Both ends of a round cable chain on a robot's lift need a holder, one on the column's flat side and one on the edge of the moving carriage. The chain is 54 mm across and hangs down. Its end piece has an M50 × 1.5 thread, a 62 mm hexagon below and a 60 mm nut above. Each seat is vertical, with two M6 threads 70 mm apart, one above the other. The carriage's edge is only 25 mm wide, with the threads on its middle line, and the chain runs beside the column behind it. Allow 50 N for the hanging chain and its jerks. Yearly need: 120.

An angle bent from 4 mm S235 does this with one fold: a 125 mm leg against the seat and a 95 mm shelf for the chain. The same piece serves both ends.

The 50.5 mm hole lies 55 mm from the seat. That leaves about 19 mm between the seat and the corners of the 62 mm hexagon, and the nut, 69 mm over its corners, stays clear of the bend. The shelf is 88 mm wide, so the nut has full support.

The two 6.6 mm holes sit 12.5 mm from one side edge. On the carriage that edge then lies flush with the plate's front, and the rest reaches back toward the column. At the bend, 50 N × 55 mm over 235 mm³ gives 12 MPa, so 4 mm is ample and no gusset is needed. It is laser-cut, bent and powder-coated.

CAD program (CadQuery, mm):

```python
"""Chain anchor."""

import cadquery as cq

CLEAR = {3: 3.4, 4: 4.5, 5: 5.5, 6: 6.6, 8: 9, 10: 11, 12: 13.5, 16: 17.5}  # ISO 273 medium
CARRIAGE_T = 25
TOW_W, TOW_LEG, TOW_SHELF, TOW_T, TOW_BEND, TOW_HOLE_Y = 88, 125, 95, 4, 4, 55  # the brackets at both ends
TOW_SCREW = 6
TOW_SCREWS = [(CARRIAGE_T / 2 - TOW_W / 2, z) for z in (35, 105)]
CHAIN_END_THREAD = 50  # round chain, thread of its end piece
TOW_HOLE = CHAIN_END_THREAD + 0.5

bracket = (
    cq.Workplane("YZ")
    .polyline([(0, 0), (TOW_SHELF, 0), (TOW_SHELF, TOW_T), (TOW_T, TOW_T), (TOW_T, TOW_LEG), (0, TOW_LEG)])
    .close()
    .extrude(TOW_W / 2, both=True)
    .edges(cq.selectors.NearestToPointSelector((0, TOW_T, TOW_T)))
    .fillet(TOW_BEND)
    .edges(cq.selectors.NearestToPointSelector((0, 0, 0)))
    .fillet(TOW_BEND + TOW_T)
)
bracket = bracket.cut(cq.Workplane("XY").center(0, TOW_HOLE_Y).circle(TOW_HOLE / 2).extrude(TOW_T))
bracket = bracket.cut(cq.Workplane("XZ").pushPoints(TOW_SCREWS).circle(CLEAR[TOW_SCREW] / 2).extrude(-TOW_T))

result = bracket
```
